We need the long side member of a counter-top food machine's base; one lies along each side. Measure from its mid-length, outer face and underside.

- Levelling feet with M8 studs: 260 mm either way from the middle, 15 in from the outer face.
- Five cross members, 25 high, run inward from it. Their front faces are at −332, −140, 48, 106 and 272, their tops 28 above the underside.
- The sheet casing outside is held by M4 screws at ±40, ±155 and ±290, 15 up. They go in from outside, and nobody can reach behind them.
- The casing is 667.6 long inside.

Each side carries up to 400 N, at worst at mid-length. The kitchen is wiped wet daily. 600 a year.

The feet want a level face and the casing an upright one, so this is a 25 × 25 × 3 steel angle. The cross members are 25 high with their tops at 28, so they stand on the 3 mm level leg, which also locates them for welding.

Between feet 520 apart, 400 N in the middle gives 200 × 220 = 44,000 N·mm at the nearest casing hole. Over the 380 mm³ of section modulus left there, that is 116 MPa, inside S235.

It is sawn to 664, which leaves 3.6 mm in the casing. Two 9 mm holes take the feet. The six casing holes are 5.4 mm, for self-clinching M4 nuts, since no hand reaches behind. Paint goes on after welding and covers the cut ends too.

The part in CadQuery (millimetres):

```python
"""Side angle."""

import cadquery as cq

CLEAR = {3: 3.4, 4: 4.5, 5: 5.5, 6: 6.6, 8: 9}
CLINCH = {4: (5.4, 7.9, 2), 6: (8.7, 11, 4)}  # self-clinching nuts, in mild steel only: hole, body, height
ANGLE = 25
ANGLE_T = 3
FRAME_D = 670
SIDE_L = FRAME_D - 6
GAUGE = 15
FOOT_PITCH, CASING_Y = 520, [-290, -155, -40, 40, 155, 290]  # about the frame's middle

angle = (
    cq.Workplane("XZ")
    .polyline([(0, 0), (ANGLE, 0), (ANGLE, ANGLE_T), (ANGLE_T, ANGLE_T), (ANGLE_T, ANGLE), (0, ANGLE)])
    .close()
    .extrude(SIDE_L / 2, both=True)
    .copyWorkplane(cq.Workplane("XY", origin=(0, 0, ANGLE_T)))
    .pushPoints([(GAUGE, way * FOOT_PITCH / 2) for way in (-1, 1)])
    .hole(CLEAR[8], ANGLE_T)
    .copyWorkplane(cq.Workplane("YZ", origin=(ANGLE_T, 0, 0)))
    .pushPoints([(y, GAUGE) for y in CASING_Y])
    .hole(CLINCH[4][0], ANGLE_T)
)

result = angle
```
